In the dry box of an underwater robot, something must hold the 1.25 kg battery down and keep the box's long walls from bowing in onto it. Datum: mid-wheelbase, x forward, z from the floor, mm.
- Four posts end at z 73.2, at (−72, ±110) and (−54, ±92), for 4.2 mm screws. The same screws hold two motor brackets, whose feet lie at z 74.7.
- The battery's top is at z 71. Two foam pads on it, 3 thick, 60 × 18, are centred at (−81.7, ±70).
- At z 73.2 the long walls' inner faces are at x −124.7 and −41.1. Water presses on them from outside with 0.3 bar; they are about 113 high.
- The battery's leads, 5 mm thick, rise at (−79, −44).
- Dry inside. 40,000 a year.

Between the posts and the brackets' feet there is just 1.5 mm, so the clamp is a flat plate of that thickness. It sits 2.2 mm above the battery and squeezes the two pads by about a quarter.

The plate fills the box from wall to wall with 0.15 mm to spare at each side. A wall that bows in meets its edge after that and goes no further. Propped at half height, the wall loads the edge with roughly 0.03 × 113 ÷ 2 = 1.7 N per mm, or 1.1 MPa in the steel.

Galvanised sheet is enough in a dry space. The outline is 186 mm long at the rear and has a lug at each front end that reaches the outer posts. Corners are rounded. A 22 mm hole passes the leads, and four 4.8 mm holes the screws. Everything lies in one plane, so one stroke of a compound die makes it; the rounded side of the cut faces the battery. The burr of the lead hole therefore faces up, where the leads bend away; left bare, it can chafe through their insulation. So a slotted nylon edging for 1.5 mm sheet is snapped round the hole before the plate goes into the box. It may stand out by 1.5 mm at most below, as the battery is 2.2 mm away, and reach 5 mm at most onto the sheet, as a pad begins 6 mm from the hole. Inside the rim it may take up 1.5 mm all round, which leaves 19 mm open for the leads.

The model, in OpenSCAD:

```openscad
/* Battery clamp. Lies under the brackets' feet and holds the battery down on two pads. It also props the box's long walls at half height, so that they stay off the pack. X and Y start at mid-wheelbase; Z starts at the plate's underside, which lies 73.2 above the floor. */

$fn = 96;
eps = 0.01;

SIDES = [-1, 1];
BASIN_LEAN = 5;
BOX_TOP = 138;
BOX_REAR = -130.4;  // inside, at the top
BOX_FRONT = -40;
BRACKET_THICK = 1.5;
BRACKET_Z = 74.7;
BRACKET_FOOT = [-80, -46];
BRACKET_BORE = 4.8;
BRACKET_SCREWS = [[-72, 110], [-54, 92]];
CLAMP_Z = BRACKET_Z - BRACKET_THICK;
CLAMP_HALF = 93;
CLAMP_LUG = 116;
CLAMP_GAP = 0.15;
LEAD_HOLE = [-76, -44, 22];  // x, y, diameter

function slope(length, degrees) = abs(length) * tan(degrees);

// The inside of the dry box at a height; its rear wall leans by 5 degrees.
function box_rear(z) = BOX_REAR + slope(BOX_TOP - z, BASIN_LEAN);
function box_front(z) = BOX_FRONT - slope(BOX_TOP - z, 1);

module clamp_outline() {
    rear = box_rear(CLAMP_Z) + CLAMP_GAP;
    front = box_front(CLAMP_Z) - CLAMP_GAP;
    inner_radius = 2;
    outer_radius = 3;

    offset(r = -inner_radius) offset(delta = inner_radius)
        offset(r = outer_radius) offset(delta = -outer_radius)
            polygon([
                [front, CLAMP_LUG],
                [BRACKET_FOOT[0], CLAMP_LUG],
                [BRACKET_FOOT[0], CLAMP_HALF],
                [rear, CLAMP_HALF],
                [rear, -CLAMP_HALF],
                [BRACKET_FOOT[0], -CLAMP_HALF],
                [BRACKET_FOOT[0], -CLAMP_LUG],
                [front, -CLAMP_LUG]
            ]);
}

// The first passes the leads; a nylon edging is snapped round it after punching.
module clamp_holes() {
    translate([LEAD_HOLE[0], LEAD_HOLE[1], -eps])
        cylinder(d = LEAD_HOLE[2], h = BRACKET_THICK + 2 * eps);
    for (p = BRACKET_SCREWS, s = SIDES)
        translate([p[0], s * p[1], -eps])
            cylinder(d = BRACKET_BORE, h = BRACKET_THICK + 2 * eps);
}

difference() {
    linear_extrude(height = BRACKET_THICK) clamp_outline();
    clamp_holes();
}
```
